This plate divides a 20.2 x 40.3 mm servo case with 1.2 mm walls into a motor bay below and a gear room above; 30,000 a year. Heights run from its underside, y from the case centre. A motor with a 5 mm boss hangs at y -8.6 on two M1.6 screws at x ±5.5; its pinion, 2.0 to 4.0 mm up, drives a 14.1 mm wheel at y -0.2, 2.5 to 3.7 mm up, whose 2 mm pin stands in a 3.5 mm bush. A second 2 mm pin at y -9.2 carries a gear standing 7.2 mm up, with a skirt 8.0 mm inside that hangs to 4.1 mm. A bearing of 6 mm bore sits 4.2 mm up at y 10.2 under 150 N, round a 3 mm sensor shaft. The sensor, a potentiometer 10 mm square, hangs under the plate on a 1.7 mm screw at y 16.9. Pin and bearing axes must hold 0.03 mm. The cover joins 3.0 mm up on 2 mm dowels at (±8.1, 3.7); 2 mm screws pass at (±7.75, ±17.75).

So many seats at different heights suit a moulding, here in PA6-GF30 for stiffness. Moulding alone won't hold 0.03 mm between axes, so the seats carry stock and are milled in one set-up.

The floor is 1.4 mm thick. Over the motor pinion stands a 7.0 mm hood, cut open toward the wheel so that the two can mesh. A 4.5 mm post on the hood, trimmed on the same side, holds the second pin in a 1.98 mm press seat, 2.4 mm deep. Hood and post both clear the 8.0 mm skirt.

The bearing sits on a 6 mm boss, bored about 3.3 mm for the sensor shaft. With 150 N acting 1.5 mm above its root, the boss bends at about 12 MPa. Ribs 1 mm thick tie its pedestal to the side walls. Lips below locate the motor bay's walls, and a lip above keeps dust out of the cover joint.

The part in FreeCAD (millimetres):

```python
"""Gear deck. z counts from the base of the case, 20.4 below the plate's underside."""

import math
import FreeCAD as App
import Part
from FreeCAD import Vector

CASE_W = 20.2
CASE_L = 40.3
CASE_R = 0.8
WALL = 1.2
DRAFT = 1
Z_DECK = 20.4
Z_COVER = 23.4
INNER_W, INNER_L = CASE_W - 2 * WALL, CASE_L - 2 * WALL
LIP_T, LIP_H, LIP_PLAY = 0.85, 1.0, 0.05  # the lips that locate the case parts on each other
COVER_PLAY = 0.15  # round the deck's upper lip, which only keeps dust out
DOWEL_X = 8.1
DOWEL_Y = 3.7
DOWEL_BOSS_R = 1.7
DOWEL_PLACES = [(side * DOWEL_X, DOWEL_Y) for side in (-1, 1)]
SIDE_LIP_Y, SIDE_LIP_L, END_LIP_L = 10.0, 8.0, 8.0
SCREW_X, SCREW_Y = 7.75, 17.75
SCREW_HOLE = 2.3
SCREW_BOSS_R = 2.0
SCREW_PLACES = [(sx * SCREW_X, sy * SCREW_Y) for sx in (-1, 1) for sy in (-1, 1)]


class Gear:
    def __init__(self, module, teeth, shift, z):
        self.module = module
        self.teeth = teeth
        self.shift = shift
        self.z = z


MOTOR_PINION = Gear(0.3, 10, 0.45, 22.4)
WHEEL_A = Gear(0.3, 46, -0.45, 22.9)  # small enough to drop on its pin between post and pedestal
PINION_A = Gear(0.3, 12, 0.4, 24.1)
WHEEL_B = Gear(0.3, 48, -0.4, 24.5)
PINION_B = Gear(0.3, 15, 0.45, 30.1)
PINION_C = Gear(0.4, 11, 0.36, 26.35)
OUTPUT = Gear(0.4, 41, -0.36, 26.5)
PROUD_A = 0.1
JOURNAL_B = 1.2  # pinion B runs on below its wheel's web, so that its long bore keeps the skirted wheel from cocking
HAT_WEB = 1.3
PIN_D = 2.0
PIN_SEAT = PIN_D - 0.02  # a pin's press fit in the deck
LEAD_IN = 0.3
LEAD_SLOPE = 0.1  # what the lead-in adds to the radius of a pin's seat


def centres(pinion, wheel):
    return pinion.module * (pinion.teeth + wheel.teeth) / 2


def tip_d(gear):
    return gear.module * (gear.teeth + 2 + 2 * gear.shift)


Y_OUT = 10.2
Y_MID = Y_OUT - centres(PINION_C, OUTPUT)
Y_POST = Y_MID - centres(PINION_A, WHEEL_B)
Y_MOTOR = Y_MID - centres(MOTOR_PINION, WHEEL_A)
BEARING_BORE = 6.0
BEARING_W = 3.0
Z_LOWER = 24.6
BUSH_D, BUSH_L, BUSH_BOSS_D, BUSH_PROUD = 3.5, 1.6, 6.0, 0.1  # reamed to the pins' own size, a push fit without play
Z_DECK_BUSH = WHEEL_A.z - PROUD_A - BUSH_L
DECK_T = 1.4
Z_FLOOR = Z_DECK + DECK_T
HOOD_D, Z_HOOD_ROOF, Z_HOOD = 7.0, 24.65, 25.9
POST_D = 4.5
Z_POST = PINION_B.z - HAT_WEB - JOURNAL_B
PEDESTAL_D, POT_HOLE = 6.9, 3.3
Z_PEDESTAL = Z_LOWER + BEARING_W - 0.1
DECK_RIB_T, Z_DECK_RIB = 1.0, 24.2
Z_POST_PIN = 25.2
MOTOR_BOSS_D = 5.0
MOTOR_PILOT_D = MOTOR_BOSS_D + 0.04
MOTOR_SCREW_X = 5.5
MOTOR_SCREW_HOLE = 1.8
POT_W = 10.0
POT_SCREW_Y = 16.9
POT_SCREW_D = 1.7
POT_PILOT = 1.35
POCKET_H = 1.6


def block(width, length, height, x, y, z):
    """A box centred on x and y that stands on z."""
    return Part.makeBox(width, length, height, Vector(x - width / 2, y - length / 2, z))


def rounded_rectangle(width, length, radius, x, y, z):
    """A wire centred on x and y at height z."""
    a, b = width / 2 - radius, length / 2 - radius
    arcs = []
    for i, (dx, dy) in enumerate([(a, b), (-a, b), (-a, -b), (a, -b)]):
        arcs.append(Part.makeCircle(radius, Vector(x + dx, y + dy, z), Vector(0, 0, 1), 90 * i, 90 * (i + 1)))
    edges = []
    for i, arc in enumerate(arcs):
        edges.append(Part.makeLine(arcs[i - 1].Vertexes[-1].Point, arc.Vertexes[0].Point))
        edges.append(arc)
    return Part.Wire(edges)


def corners(radius, z, height):
    """The case's four corners, out from a circle of this radius round each screw."""
    solids = []
    for x, y in SCREW_PLACES:
        plan = rounded_rectangle(4 * radius, 4 * radius, radius,
                                 x + math.copysign(radius, x), y + math.copysign(radius, y), z)
        solids.append(Part.Face(plan).extrude(Vector(0, 0, height)))
    return solids


def dowel_bosses(radius, z, height):
    """Round each dowel, and from there out through the side wall."""
    solids = []
    for x, y in DOWEL_PLACES:
        x_out = x + math.copysign(3 * radius, x)
        start, end = Vector(x, y - radius, z), Vector(x, y + radius, z)
        arc = Part.Arc(start, Vector(x - math.copysign(radius, x), y, z), end).toShape()
        sides = Part.makePolygon([end, Vector(x_out, y + radius, z), Vector(x_out, y - radius, z), start])
        plan = Part.Wire([arc] + sides.Edges)
        solids.append(Part.Face(plan).extrude(Vector(0, 0, height)))
    return solids


def sleeve_lips():
    """Three lips that stand just inside the sleeve's walls."""
    lips = [block(LIP_T, SIDE_LIP_L, LIP_H, side * (INNER_W / 2 - 2 * LIP_PLAY - LIP_T / 2), SIDE_LIP_Y, Z_DECK - LIP_H)
            for side in (-1, 1)]
    lips.append(block(END_LIP_L, LIP_T, LIP_H, 0, -INNER_L / 2 + 2 * LIP_PLAY + LIP_T / 2, Z_DECK - LIP_H))
    return lips


def deck_rooms():
    """The room for the motor's boss and pinion under the deck's post, and the bore for the potentiometer's shaft."""
    return [
        Part.makeCone(POT_HOLE / 2 + 0.1, POT_HOLE / 2 - 0.05, Z_PEDESTAL - Z_DECK, Vector(0, Y_OUT, Z_DECK)),
        Part.makeCylinder(MOTOR_PILOT_D / 2, DECK_T, Vector(0, Y_MOTOR, Z_DECK)),
        Part.makeCone(MOTOR_PILOT_D / 2, tip_d(MOTOR_PINION) / 2 + LEAD_IN, Z_HOOD_ROOF - Z_FLOOR,
                      Vector(0, Y_MOTOR, Z_FLOOR)),
    ]


clear_of_a = tip_d(WHEEL_A) / 2 + 0.15

inset = (Z_COVER - Z_DECK) * math.tan(math.radians(DRAFT))
deck = Part.makeLoft([
    rounded_rectangle(CASE_W, CASE_L, CASE_R, 0, 0, Z_DECK),
    rounded_rectangle(CASE_W - 2 * inset, CASE_L - 2 * inset, CASE_R - inset, 0, 0, Z_COVER),
], True, True)

# the lip inside the top cover
lip = block(INNER_W - 2 * COVER_PLAY, INNER_L - 2 * COVER_PLAY, LIP_H, 0, 0, Z_COVER)
lip = lip.makeChamfer(LEAD_IN, [e for e in lip.Edges if e.BoundBox.ZMin > Z_COVER + LIP_H / 2])
# the cover's screw and dowel bosses stand on the deck's
lip = lip.cut(corners(SCREW_BOSS_R, Z_COVER, LIP_H) + dowel_bosses(SCREW_BOSS_R, Z_COVER, LIP_H))
deck = deck.fuse(lip).removeSplitter()

# the tray
tray_h = Z_COVER + LIP_H - Z_FLOOR
tray = block(INNER_W - 2 * (COVER_PLAY + LIP_T), INNER_L - 2 * (COVER_PLAY + LIP_T), tray_h, 0, 0, Z_FLOOR)
tray = tray.cut(corners(SCREW_BOSS_R, Z_FLOOR, tray_h) + dowel_bosses(DOWEL_BOSS_R, Z_FLOOR, tray_h))
deck = deck.cut(tray)

rib_h = Z_DECK_RIB - Z_FLOOR
deck = deck.fuse([
    # pedestal of the lower bearing
    Part.makeCone(PEDESTAL_D / 2 + 0.1, PEDESTAL_D / 2, Z_LOWER - Z_FLOOR, Vector(0, Y_OUT, Z_FLOOR)),
    # its ribs, and the boss of the potentiometer's screw
    block(INNER_W - 2 * LIP_T, DECK_RIB_T, rib_h, 0, Y_OUT, Z_FLOOR),
    block(DECK_RIB_T, POT_SCREW_Y - Y_OUT, rib_h, 0, (Y_OUT + POT_SCREW_Y) / 2, Z_FLOOR),
    Part.makeCylinder(POT_SCREW_D, rib_h, Vector(0, POT_SCREW_Y, Z_FLOOR)),
    # hood over the motor pinion, and on it the post of gear B
    Part.makeCone(HOOD_D / 2 + 0.1, HOOD_D / 2, Z_HOOD - Z_FLOOR, Vector(0, Y_POST, Z_FLOOR)),
    Part.makeCone(POST_D / 2 + 0.05, POST_D / 2, Z_POST - Z_HOOD, Vector(0, Y_POST, Z_HOOD)),
]).removeSplitter()

# nothing overhangs wheel A
deck = deck.cut(Part.makeCone(clear_of_a - 0.05, clear_of_a + 0.02, Z_POST - Z_FLOOR, Vector(0, Y_MID, Z_FLOOR)))

# pocket of the potentiometer, open toward its lug
z_pocket = Z_DECK - POCKET_H
pocket_w = POT_W + 0.1 + 2 * LIP_T
pocket = Part.Face(rounded_rectangle(pocket_w, pocket_w, LIP_T, 0, Y_OUT, z_pocket)).extrude(Vector(0, 0, POCKET_H))
pocket = pocket.cut([
    block(POT_W + 0.1, POT_W + 0.1, POCKET_H, 0, Y_OUT, z_pocket),
    block(POT_W / 2, POT_W, POCKET_H, 0, Y_OUT + POT_W / 2, z_pocket),
])

deck = deck.fuse([
    Part.makeCylinder(BUSH_BOSS_D / 2 + 0.3, Z_DECK_BUSH + BUSH_L - BUSH_PROUD - Z_FLOOR, Vector(0, Y_MID, Z_FLOOR)),
    Part.makeCylinder(BEARING_BORE / 2, Z_PEDESTAL - LEAD_IN - Z_LOWER, Vector(0, Y_OUT, Z_LOWER)),
    Part.makeCone(BEARING_BORE / 2, BEARING_BORE / 2 - LEAD_IN / 2, LEAD_IN, Vector(0, Y_OUT, Z_PEDESTAL - LEAD_IN)),
    pocket,
] + sleeve_lips()).removeSplitter()

deck = deck.cut(deck_rooms())
deck = deck.cut(Part.makeCylinder(BUSH_D / 2, BUSH_L, Vector(0, Y_MID, Z_DECK_BUSH)))
# seat of gear B's pin
deck = deck.cut(Part.makeCylinder(PIN_SEAT / 2, Z_POST - Z_POST_PIN, Vector(0, Y_POST, Z_POST_PIN)))
deck = deck.cut([
    Part.makeCone(PIN_SEAT / 2, PIN_SEAT / 2 + LEAD_SLOPE, LEAD_IN, Vector(x, y, z - LEAD_IN))
    for x, y, z in [(0, Y_POST, Z_POST)] + [(x, y, Z_COVER) for x, y in DOWEL_PLACES]
])

holes = [(x, y, SCREW_HOLE) for x, y in SCREW_PLACES]
holes += [(x, Y_MOTOR, MOTOR_SCREW_HOLE) for x in (-MOTOR_SCREW_X, MOTOR_SCREW_X)]
holes += [(0, POT_SCREW_Y, POT_PILOT)]
holes += [(x, y, PIN_SEAT) for x, y in DOWEL_PLACES]
deck = deck.cut([Part.makeCylinder(d / 2, Z_LOWER - Z_DECK, Vector(x, y, Z_DECK)) for x, y, d in holes])

result = deck.removeSplitter()
Part.show(result)
```
